- Turns a 125 A breaker through a door, 110 degrees from on to reset, and takes three padlocks at reset.
- Datum: shaft axis on the door's face, z outward; at on the grip points down (-y).
- A fixed base, top at z = 14 and 2.5 thick, has a hole of 25.3 and a track 4.3 wide on radius 18, its round ends centred at -74.3 and 94.3 degrees (from +x, counterclockwise seen from outside, which is also the lever's way from on to reset). The track must stop the lever at both ends. A window in the base at 200 degrees, radius 17.7 to 24.3 and 5.6 wide, takes the padlock bolt's leg at reset.
- A knurled steel coupling, 18.08 across and bored through at 12, is pressed in from behind, z = 11.3 to 21.
- A padlock bolt 8 thick, y = -16.7 to 23.7, sits from z = 38 up and pushes in by 4. Its leg, 5 thick, runs down to z = 14.4: at y = 15 to 23.7 as far as z = 30, and at y = 18.3 to 23.7 from z = 27. It has a spring 6 across from z = 20, and a cross pin of 3 at y = 19.5, z = 36.
- Padlock holes of 5.5: y = -10, 0 and 10, z = 41.
- Hand load: up to 150 N at the tip. Reach: at most 75 from the axis.
- 4,000 a year.

The grip runs 66 from the axis and widens from 17 to 19. At 150 N that is 9.9 N m. Glass-filled nylon carries it: the grip, a channel with 3 mm walls, sees about 10 MPa beside the hub.

The hub, 54 across, covers the base's openings. Under it a 25 mm spigot turns in the base, and its 18 mm bore, tapered by half a degree, grips the coupling's knurl. A rib 4 wide, spanning 60 degrees on radius 18, drops 2.3 into the track and takes the stop load, 9.9/0.018 = 550 N.

A slot 8.7 wide along the grip's root holds the padlock bolt, with a 7 mm well for its spring and a narrower slot for its leg. Cheeks back the leg, so that a forced lever does not simply bend it.

The mould opens along the axis. Its lower half also forms the room under the grip, which is open toward the door. Side cores form only the padlock and pin holes.

The model, in OpenSCAD:

```openscad
// Small lever.

$fn = 96;
eps = 0.01;

SLIP = 0.2;
DRAFT = 1;
LEAST_DRAFT = 0.5;
SKIN = 2.5;
BASE_HIGH = 14;
STOP_RIB = 4;
STOP_RIB_DEEP = 2.3;
STOP_ANGLE = -75;
STOP_ARC = 60;
SPIGOT = 25;
SPIGOT_BORE = 18;
SPIGOT_END = 11.3;
STOP_RADIUS = 18;
SEAT_DRAFT = 0.5;
HUB = 54;
HUB_SKIRT = BASE_HIGH + SLIP;
HUB_TOP = 32;
GRIP = 17;
GRIP_TOP = 52;
GRIP_DRAFT = 0.7;
GRIP_ROUND = 2;
LEVER_NOSE = HUB / 2 + 1;
LEVER_TAIL_Z = HUB_TOP + 3;
HUB_LEAN = 3;
SMALL_TIP = 19;
LEVER_WALL = 3;
HUB_ROOM = [HUB / 2 - 2.8, HUB / 2 - 5.3];  // the room's radius at skirt and roof
HASP_SPAN = [-17, 24];
HASP_THICK = 8;
HASP_TOE = 5;
HASP_PLAY = 0.35;
HASP_PIN = [19.5, 36];
PADLOCK_HOLE = 5.5;
PADLOCK_HOLES = [-10, 0, 10];
PADLOCK_Z = 41;
HASP_SEAT = 20;
HASP_WELL = 7;
HASP_BOSS = 11.6;
HASP_TOE_PLAY = 0.4;
HASP_LEG_ROOM = 14.5;
PIN = 3;

length = 66;  // from the shaft to the tip
tip = SMALL_TIP;

skirt = HUB_SKIRT;
under = HUB_TOP - LEVER_WALL;
wall = LEVER_WALL;
nose = LEVER_NOSE;
half = GRIP / 2;
spigot = SPIGOT / 2;
slot = HASP_THICK / 2 + HASP_PLAY;
toe = HASP_TOE / 2 + HASP_TOE_PLAY;

// The points of corner p between its neighbours a and b.
function corner(a, p, b, steps = 16) =
    len(p) < 3 ? [p] :
    let (
        at = [p.x, p.y],
        u = [a.x - p.x, a.y - p.y] / norm([a.x - p.x, a.y - p.y]),
        v = [b.x - p.x, b.y - p.y] / norm([b.x - p.x, b.y - p.y]),
        lean = acos(u * v) / 2,
        middle = at + (u + v) / norm(u + v) * p[2] / sin(lean),
        first = at + u * p[2] / tan(lean) - middle,
        from = atan2(first.y, first.x),
        sweep = (180 - 2 * lean) * sign(cross(v, u))
    )
    [for (i = [0:steps]) middle + p[2] * [cos(from + sweep * i / steps), sin(from + sweep * i / steps)]];

// A polygon; a corner's third number is its radius.
module outline(corners) {
    n = len(corners);
    polygon([for (i = [0:n - 1]) each corner(corners[(i + n - 1) % n], corners[i], corners[(i + 1) % n])]);
}

module field(u0, u1, v0, v1) {
    translate([u0, v0]) square([u1 - u0, v1 - v0]);
}

// Extrudes a convex outline from z = start to z = end, narrowing on the way; it reaches eps back past its start.
module drafted(start, end, draft = DRAFT) {
    up = end > start;
    hull() {
        translate([0, 0, up ? start - eps : start])
            linear_extrude(eps) children();
        translate([0, 0, up ? end - eps : end])
            linear_extrude(eps) offset(delta = -abs(end - start) * tan(draft)) children();
    }
}

// Revolves an outline of (radius, z) about z.
module turned(corners) {
    rotate_extrude() outline(corners);
}

// Extrudes a convex outline from skirt to top of the grip, with draft and a rounded top edge.
module grip_body(steps = 12) {
    inset = (GRIP_TOP - GRIP_ROUND - skirt) * tan(GRIP_DRAFT) + GRIP_ROUND / cos(GRIP_DRAFT);
    hull() {
        translate([0, 0, skirt]) linear_extrude(eps) children();
        for (i = [0:steps]) {
            a = GRIP_DRAFT + (90 - GRIP_DRAFT) * i / steps;
            translate([0, 0, GRIP_TOP - GRIP_ROUND * (1 - sin(a)) - eps])
                linear_extrude(eps) offset(delta = GRIP_ROUND * cos(a) - inset) children();
        }
    }
}

module grip() {
    // tail, tapering on into the straight part
    inner = half - (tip / 2 - half) * nose / (length - nose);
    grip_body() outline([[-tip / 2, -length, 5], [tip / 2, -length, 5], [inner, 0], [-inner, 0]]);
    // straight part over the hub
    grip_body() outline([[-half, -nose - GRIP], [half, -nose - GRIP], [half, nose, 4], [-half, nose, 4]]);
}

// The room for the fingers under a lever's grip, seen along x.
module lever_relief(reach) {
    polygon([
        [-reach, skirt - eps], [-nose, skirt - eps], [-nose, skirt],
        [-nose - HUB_LEAN, LEVER_TAIL_Z], [-reach, LEVER_TAIL_Z]
    ]);
}

module lever_cross_holes() {
    for (y = PADLOCK_HOLES) translate([y, PADLOCK_Z]) circle(d = PADLOCK_HOLE);
    translate(HASP_PIN) circle(d = PIN);
}

module hollow() {
    outline([
        [wall - tip / 2, wall - length, 2], [tip / 2 - wall, wall - length, 2],
        [half - wall, HASP_SPAN[0] - wall], [wall - half, HASP_SPAN[0] - wall]
    ]);
}

module stop_rib(step = 3) {
    end = BASE_HIGH - STOP_RIB_DEEP;
    high = under - end;
    for (a = [STOP_ANGLE:step:STOP_ANGLE + STOP_ARC - step])
        hull()
            for (b = [a, a + step])
                rotate([0, 0, b]) translate([STOP_RADIUS, 0, end])
                    cylinder(h = high + eps, r1 = STOP_RIB / 2 - high * tan(LEAST_DRAFT), r2 = STOP_RIB / 2);
}

module shell() {
    difference() {
        union() {
            difference() {
                grip();
                rotate([90, 0, 90]) linear_extrude(2 * tip, center = true) lever_relief(length + 1);
            }
            turned([[0, skirt], [HUB / 2, skirt], [HUB / 2 - HUB_LEAN, HUB_TOP, 5], [0, HUB_TOP]]);
        }
        turned([[0, skirt - eps], [HUB_ROOM[0], skirt - eps], [HUB_ROOM[0], skirt], [HUB_ROOM[1], under, 2], [0, under]]);
        drafted(skirt, GRIP_TOP - wall, GRIP_DRAFT) hollow();
    }
}

difference() {
    union() {
        difference() {
            union() {
                shell();
                turned([
                    [0, SPIGOT_END], [spigot, SPIGOT_END], [spigot, skirt],
                    [spigot + 0.2, under], [spigot + 0.2, under + eps], [0, under + eps]
                ]);
            }
            drafted(SPIGOT_END, under, SEAT_DRAFT) circle(d = SPIGOT_BORE);  // seat of the coupling
        }
        stop_rib();
        drafted(under, skirt, LEAST_DRAFT)
            field(-toe - wall, toe + wall, spigot - SKIN, nose - SKIN);  // cheeks that back the hasp's toe
        drafted(under, HASP_SEAT - SKIN) circle(d = HASP_BOSS);
    }
    drafted(HUB_TOP, HASP_SEAT) circle(d = HASP_WELL);  // well for the hasp's spring
    drafted(GRIP_TOP, HUB_TOP, LEAST_DRAFT) field(-slot, slot, HASP_SPAN[0], HASP_SPAN[1]);
    drafted(skirt, HUB_TOP + eps, LEAST_DRAFT) field(-toe, toe, HASP_LEG_ROOM, HASP_SPAN[1]);
    rotate([90, 0, 90]) linear_extrude(2 * GRIP, center = true) lever_cross_holes();
}
```
